Cover for the front half of a robot's round base; 500 a year. Angles are from the front; heights from the floor and radii from the robot's axis, in mm.

- Rear half: meets it at ±90° with a 2 mm gasket between.
- Frame: M5 standoffs ending at radius 247, at ±56°, 118 and 203 up.
- Bumper rail: M4 threads at radius 246.7, ±16° and ±40°, 57 up. The bumper's top is at 43.
- Charging strips, bent to radius 250: studs in 6 mm sleeves at ±6°, 108, 132 and 156 up.
- Camera bezel: 45.85 across, 0°, 196 up.
- Light strip 10 high, 5.5 deep, all round: back at radius 245.5, foot at 80; 3 mm lead at 74°.
- Foam seal on the deck, 218.3 up, radius 205.5 to 213.5: squeeze it from 10 to about 7.5.
- A lidar looks out above 232.
- Disinfectant drips from above.

At 500 a year a large, thin cover is cheapest vacuum formed, here in white ABS with a finished wall of 3 mm, then trimmed and drilled in a jig. The sheet thins as it is drawn: the half round is 1.57 times as long as it is wide, so the sheet must start at 4.7 mm or more, and the form's ends add to that. The former must settle the gauge before sheet is ordered.

The light strip needs a groove round the shell. A closed ring with such a groove would lock on its form; a half comes off forwards. The groove's flanks slope over 3.5 mm, so the sheet can follow them.

At the top the wall turns inward over a 12 mm radius into a shoulder, open inside radius 205. The shoulder presses on the foam seal and falls 6 mm towards the outside, so drips run off over the wall and away from the opening. It ends at 229, below the lidar's view.

The wall's inside, at radius 247, meets the ends of the standoffs, so their screws clamp it without bending it. Frame and rail screws have clearance holes of 5.5 and 4.5 mm. The stud holes are 6.5 mm, to pass the sleeves.

CAD program (FreeCAD, mm):

```python
"""Front shell."""

import math
import FreeCAD as App
import Part
from FreeCAD import Vector

WALL = 3
CLEAR = {3: 3.4, 4: 4.5, 5: 5.5, 6: 6.6, 8: 9.2, 10: 10.5}
BASE_R, SHELL_Z0, SHELL_Z1, SHOULDER_R, SHOULDER_FALL, OPEN_R, SEAM = 250, 40, 229, 12, 6.5, 205, 2  # two halves, which come off the form
LOW_RING_Z = 80
RING_H = 10
GROOVE_R = 245.5
GROOVE_FLANK = 3.5
FRONT_LEAD_AT = 74
RING_LEAD_D = 4
RIM_SCREW_Z, RAIL_SCREWS_AT, TABS_AT = 57, (-96, -40, -16, 16, 40, 96), (170, 190)
RIM_SCREWS_AT = RAIL_SCREWS_AT + TABS_AT
POSTS_AT, SHELL_SCREWS_Z = (-56, 56, 124, 236), (118, 203)
CAMERAS_AT = (0, 97, 263)
CAMERA_Z = 196
BEZEL_HOLE = 46
STRIPS_Z = (108, 132, 156)
STUD_AT = 6
STUD_HOLE = 6.5
BUMPER_Z1 = 43
LOW_LEAD_Z = LOW_RING_Z + RING_H / 2


def sind(a):
    return math.sin(math.radians(a))


def cosd(a):
    return math.cos(math.radians(a))


def polar(a, r):
    """x and y at a degrees from the front, toward +x."""
    return r * sind(a), -r * cosd(a)


def radial(a, r, z):
    """A point and the outward direction there."""
    return Vector(*polar(a, r), z), Vector(*polar(a, 1), 0)


def rounded(corners):
    """A face in the XZ plane through corners (x, z) or (x, z, radius)."""
    points = [Vector(c[0], 0, c[1]) for c in corners]
    ends, arcs = [], []
    for i, corner in enumerate(corners):
        p = points[i]
        r = corner[2] if len(corner) > 2 else 0
        if r <= 0:
            ends.append((p, p))
            continue
        u = (points[i - 1] - p).normalize()
        v = (points[(i + 1) % len(points)] - p).normalize()
        half = u.getAngle(v) / 2
        start, end = p + u * (r / math.tan(half)), p + v * (r / math.tan(half))
        middle = p + (u + v).normalize() * (r / math.sin(half) - r)
        ends.append((start, end))
        arcs.append((i, Part.Arc(start, middle, end).toShape()))
    arcs = dict(arcs)
    edges = []
    for i in range(len(points)):
        if i in arcs:
            edges.append(arcs[i])
        edges.append(Part.LineSegment(ends[i][1], ends[(i + 1) % len(points)][0]).toShape())
    return Part.Face(Part.Wire(edges))


def turned(profile):
    """A solid of revolution about z through corners (radius, z) or (radius, z, fillet)."""
    return rounded(profile).revolve(Vector(0, 0, 0), Vector(0, 0, 1), 360)


def through(shape, d, places, long=40):
    """The shape with holes of diameter d through it."""
    return shape.cut([Part.makeCylinder(d / 2, long, p - n * (long / 2), n) for p, n in places])


STUDS = [(s * STUD_AT, z) for z in STRIPS_Z for s in (-1, 1)]


def shell_body(inset, z0):
    """The base's outside with its light groove."""
    r, groove, top = BASE_R - inset, GROOVE_R - inset, SHELL_Z1 + 0.5 - inset  # the rim is trimmed flat
    low, high, lip, root = LOW_RING_Z - 0.5 - inset / 2, LOW_RING_Z + RING_H + 0.5 + inset / 2, 2 * WALL - inset, 1 + inset
    return turned([(0, z0 - 60), (r, z0), (r, low - GROOVE_FLANK, lip), (groove, low, root), (groove, high, root), (r, high + GROOVE_FLANK, lip),
                   (r, top - SHOULDER_FALL * (r - OPEN_R) / (BASE_R - OPEN_R), SHOULDER_R - inset), (OPEN_R, top), (OPEN_R, top + 8), (0, top + 60)])


def half_shell(side, z0):
    half = Part.makeBox(3 * BASE_R, 2 * BASE_R, SHELL_Z1 - z0,
                        Vector(-1.5 * BASE_R, side * (BASE_R + SEAM / 2) - BASE_R, z0))
    shell = shell_body(0, SHELL_Z0 - 5).common(half)
    shell = shell.cut(shell_body(WALL, SHELL_Z0 - 8))
    mine = lambda angles: [a for a in angles if cosd(a) * side < 0]
    shell = through(shell, BEZEL_HOLE, [radial(a, BASE_R, CAMERA_Z) for a in mine(CAMERAS_AT)], 30)
    shell = through(shell, CLEAR[5], [radial(a, BASE_R, z) for a in mine(POSTS_AT) for z in SHELL_SCREWS_Z], 12)
    shell = through(shell, CLEAR[4], [radial(a, BASE_R, RIM_SCREW_Z) for a in mine(RIM_SCREWS_AT)], 12)
    return shell


shell = half_shell(-1, BUMPER_Z1 + 0.5)
shell = through(shell, STUD_HOLE, [radial(a, BASE_R, z) for a, z in STUDS], 12)
shell = through(shell, RING_LEAD_D, [radial(FRONT_LEAD_AT, GROOVE_R, LOW_LEAD_Z)], 12)

result = shell.removeSplitter()
Part.show(result)
```
